- Between every two blocks of a pneumatic valve stack, one gasket has to keep four passages apart and tight to the outside.
- The blocks' resin faces meet solidly. One face has a groove 1.5 mm wide and 1.2 mm deep; the other is flat.
- The groove's centre lines, in mm as (x, z) from the blocks' port face and sole:
  - supply: 34–73, 2–26, less the area of exhaust B
  - exhaust B: 46–65, 10–26
  - exhaust A: 19–34, 8–26, plus 26.5–34, 26–31
  - wireway: 73–108, 8–26
- Where two passages adjoin, they share one groove.
- Supply is 2 to 7 bar of dry air, tested at 10 bar. The wireway holds circuit boards and must stay dry when the unit is hosed down.
- 0 to 45 °C.
- 220,000 a year.

Since the blocks meet face to face, the groove's depth alone sets the squeeze. A bead 1.5 mm high in a 1.2 mm groove is pressed by 0.3 mm, or 20%, however hard the stack is clamped.

Rubber keeps its volume, so the bead needs room to spread. At 1 mm wide it has a section of 1.5 mm² in a groove of 1.8 mm², which is 83% full. Squeezed, it grows to about 1.25 mm and still clears the groove's 1.5 mm.

All four loops are one net. Adjoining passages share a bead, as the groove requires, and the fitter lays in one piece where loose rings would be four. The inner corners have a 0.5 mm radius.

NBR suits dry compressed air and this temperature range. The net is compression moulded, because a flat ring cut from cord would need a glued joint at every branch.

The model, in CadQuery:

```python
"""Side gasket, drawn lying flat: its x and y are the blocks' x and z."""

import cadquery as cq

EDGE_R = 0.5
BEAD_W = 1
BEAD_H = 1.5
EXHAUST_A = [(19, 8), (34, 8), (34, 31), (26.5, 31), (26.5, 26), (19, 26)]
SUPPLY = [(34, 2), (73, 2), (73, 26), (65, 26), (65, 10), (46, 10), (46, 26), (34, 26)]
EXHAUST_B = [(46, 10), (65, 10), (65, 26), (46, 26)]
WIREWAY = [(73, 8), (108, 8), (108, 26), (73, 26)]
GALLERIES = [EXHAUST_A, SUPPLY, EXHAUST_B, WIREWAY]


def cell(points, grow):
    return (
        cq.Workplane("XY")
        .polyline(points)
        .close()
        .offset2D(grow, "intersection")
        .extrude(BEAD_H)
    )


def beads(loops, width):
    net = cell(loops[0], width / 2)
    for loop in loops[1:]:
        net = net.union(cell(loop, width / 2))
    net = net.edges("|Z").fillet(EDGE_R + width / 2)
    for loop in loops:
        net = net.cut(cell(loop, -width / 2).edges("|Z").fillet(EDGE_R))
    return net


result = beads(GALLERIES, BEAD_W)
```
